The motor of a milling machine drives its spindle by a 12-rib PJ belt, and a hand brake stops the spindle on the same pulley. Design that pulley.

Heights are from its underside. It sits on a 40 mm hollow shaft with a key 8 wide, 18 long and 1.9 proud, centred at 50. It stands on a 48 mm hub and must end at 84, against the inner ring of a 6007 bearing; that ring is 43.6 across, and nothing may touch the rest of the bearing. The belt runs from 44 to 72. The motor's pulley is 125 mm, and the spindle must turn 1.25 times as fast. The brake's lining is curved to a 50 mm radius and rubs from 4 to 30.

Top speed is 5,000 rpm; braking torque 30 N m. Dry, with belt dust. 300 pieces a year.

Ratio and lining agree on one diameter: 125 / 1.25 = 100. So belt rim and brake drum are one plain cylinder, 76 high, with the grooves in its upper part.

The drum decides the material. Aluminium would be lighter but would score under the lining; cast iron is a good rubbing face. At 5,000 rpm the rim runs at 3.14 x 0.1 x 83.3 = 26 m/s, which iron bears. The solid body weighs about 3.6 kg, so it is balanced after turning. Continuous-cast bar gives sound metal under the drum.

The twelve grooves have a pitch of 2.34, are 2.05 deep and are centred at 58, in the middle of the belt. The rim goes on 4 above the belt.

Over the rim the body steps down to 52 mm, and for the last millimetre to 43.5, so it presses the bearing's inner ring alone. The keyway is broached right through the 40 mm bore, which is simpler than stopping it.

The part in build123d (millimetres):

```python
"""Spindle pulley. Its lower part is the brake's drum. Its underside lies at z = 350, so heights over it are z - 350."""

from typing import NamedTuple
from build123d import *

X = Vector(1, 0, 0)
Z = Vector(0, 0, 1)
FLOOR = Location()
ADD = Mode.ADD
CUT = Mode.SUBTRACT


def facing(at, way, across=None):
    """A place whose z points along way, and whose x points across."""
    return Plane(origin=at, z_dir=way, x_dir=across).location


def way_of(place):
    return Plane(place).z_dir


def outline(points, plane=Plane.XY):
    """A closed sketch through corners (u, v) or (u, v, radius)."""
    with BuildSketch(plane) as sketch:
        Polygon(*[p[:2] for p in points], align=None)
        for u, v, radius in (p for p in points if len(p) > 2 and p[2]):
            fillet(sketch.vertices().sort_by_distance((u, v, 0))[0], radius)
    return sketch.sketch


def block(x0, x1, y0, y1, z0, z1, mode=ADD):
    with Locations(((x0 + x1) / 2, (y0 + y1) / 2, (z0 + z1) / 2)):
        Box(abs(x1 - x0), abs(y1 - y0), abs(z1 - z0), mode=mode)


def turned(points, place=FLOOR, mode=ADD):
    """A profile of (radius, z) revolved about the z of a place."""
    plane = Plane(place * Plane.XZ.location)
    revolve(outline(points, plane), Axis(place.position, way_of(place)), mode=mode)


def stepped(start, *steps, hole=0):
    """A shaft or sleeve along z from start; each step is (diameter, z at which it ends)."""
    points, z = [(hole / 2, start)], start
    for d, end in steps:
        points, z = points + [(d / 2, z), (d / 2, end)], end
    turned(points + [(hole / 2, z)])


class Key(NamedTuple):
    """A parallel key on the +x side of a shaft along z: sunk so deep, its middle at z, its ends round or square."""
    width: float
    height: float
    length: float
    sunk: float
    shaft: float
    z: float
    square: bool = False

    @property
    def place(self):
        return facing((self.shaft / 2 - self.sunk, 0, self.z), X, Z)


def keyway(key, start, end):
    block(0, key.shaft / 2 - key.sunk + key.height + 0.3, -key.width / 2, key.width / 2, start, end, CUT)


PULLEY_Z, BELT_Z, TOP_BEARING = 350, (394, 422), 434
SPINDLE_PULLEY_D = 100
TIMING_KEY, PULLEY_KEY = (Key(8, 5, 18, 3.1, 40, z) for z in (283, 400))
RIBS, RIB_DEPTH = [sum(BELT_Z) / 2 + 2.34 * (k - 5.5) for k in range(12)], 2.05


def ribs(d):
    """Twelve PJ grooves."""
    for z in RIBS:
        turned([(d / 2, z - 0.95), (d / 2 - RIB_DEPTH, z - 0.2), (d / 2 - RIB_DEPTH, z + 0.2), (d / 2, z + 0.95)], mode=CUT)


with BuildPart() as pulley:
    stepped(PULLEY_Z, (SPINDLE_PULLEY_D, BELT_Z[1] + 4), (52, TOP_BEARING - 1), (43.5, TOP_BEARING), hole=40)
    ribs(SPINDLE_PULLEY_D)
    keyway(PULLEY_KEY, PULLEY_Z, TOP_BEARING)

result = pulley.part
```
